The lifting arm of a 400 kg glass lifter ends in a fork that straddles a tilting yoke. This is one side of the fork. Datum: the tilt pin's axis; "out" is away from the glass.
- Tilt pin: in a bush of 25 mm outside diameter, about 8 mm long below its flange.
- Latch shaft: in an equal bush, 120 mm out and 168 mm up.
- Spring post: M6 thread, 140 mm out and 262 mm up.
- The arm's foot: two upright plates with facing sides 85 and 155 mm out, from 205 to 290 mm up. The cheek is fixed between them.
- Screw heads pass 29 mm from the pin on the glass side.
- Stops on the yoke strike the outer edge 82 mm from the pin and the glass-side edge 105 mm from it.
- Worst load, upright: the pin pushes 2.3 kN out and 1.6 kN down; the latch shaft pulls 2.3 kN toward the glass.
- 400 a year, for outdoor use.

All the interfaces lie in one plane, so this is a flat plate: 8 mm S355, laser-cut, as thick as the bushes are long. The two 25 mm seats are reamed in line once the fork is welded, because welding would pull them out of true.

The end round the pin has a 27 mm radius, which passes the screw heads by 2 mm. From there a leg 54 mm wide leans out 21 degrees toward the foot. Its edges are straight where the stops strike. The pin's force across the leg is 2.7 kN, so 125 mm up, where the leg begins to widen, the stress is 2,700 × 125 / 3,890 mm³ = 87 MPa.

Above that the plate widens to take in the latch shaft, with 60 mm radii at the knees. It fills the 70 mm between the foot plates and ends 286 mm up, 4 mm below the top of their straight sides. The M6 hole is in every cheek, so one cut piece serves left and right.

The model, in CadQuery:

```python
"""Arm cheek."""

import math

import cadquery as cq

PIVOT_Y = 0
PIVOT_Z = 145
CHEEK_T = 8
CHEEK_HALF = 27
CHEEK_LEAN = 21
CHEEK_KNEES = (165, 125)
BUSH_D = 25
LATCH_U = 120
LATCH_V = 168
ANCHOR_UV = (140, 262)
MAST = 70
MAST_BACK = 230
MAST_BOTTOM = 205
FOOT_SHOULDER = 290


def along_cheek(length, ahead):
    """A place along the arm's cheek and ahead of its middle line."""
    lean = math.radians(CHEEK_LEAN)
    return (
        ahead * math.cos(lean) + length * math.sin(lean),
        length * math.cos(lean) - ahead * math.sin(lean),
    )


def corner(x, y):
    """Selects the plate's upright edge at (x, y)."""
    return cq.selectors.NearestToPointSelector((x, y, CHEEK_T / 2))


back, front, top = MAST_BACK - PIVOT_Z, MAST_BACK + MAST - PIVOT_Z, FOOT_SHOULDER - PIVOT_Y - 4
heel, toe = along_cheek(0, -CHEEK_HALF), along_cheek(0, CHEEK_HALF)
shin, calf = along_cheek(CHEEK_KNEES[1], CHEEK_HALF), along_cheek(CHEEK_KNEES[0], -CHEEK_HALF)

cheek = (
    cq.Workplane("XY")
    .moveTo(*heel)
    .threePointArc(along_cheek(-CHEEK_HALF, 0), toe)
    .lineTo(*shin)
    .lineTo(front, LATCH_V - 22)
    .lineTo(front, top)
    .lineTo(back, top)
    .lineTo(back, MAST_BOTTOM - PIVOT_Y)
    .lineTo(*calf)
    .close()
    .extrude(CHEEK_T)
    .edges(corner(*shin) + corner(*calf))
    .fillet(60)
    .edges(corner(front, LATCH_V - 22))
    .fillet(25)
)
cheek = (
    cheek.faces(">Z")
    .workplane(origin=(0, 0, 0))
    .pushPoints([(0, 0), (LATCH_U, LATCH_V)])
    .hole(BUSH_D)
    .pushPoints([ANCHOR_UV])
    .hole(6)  # M6
)

result = cheek
```
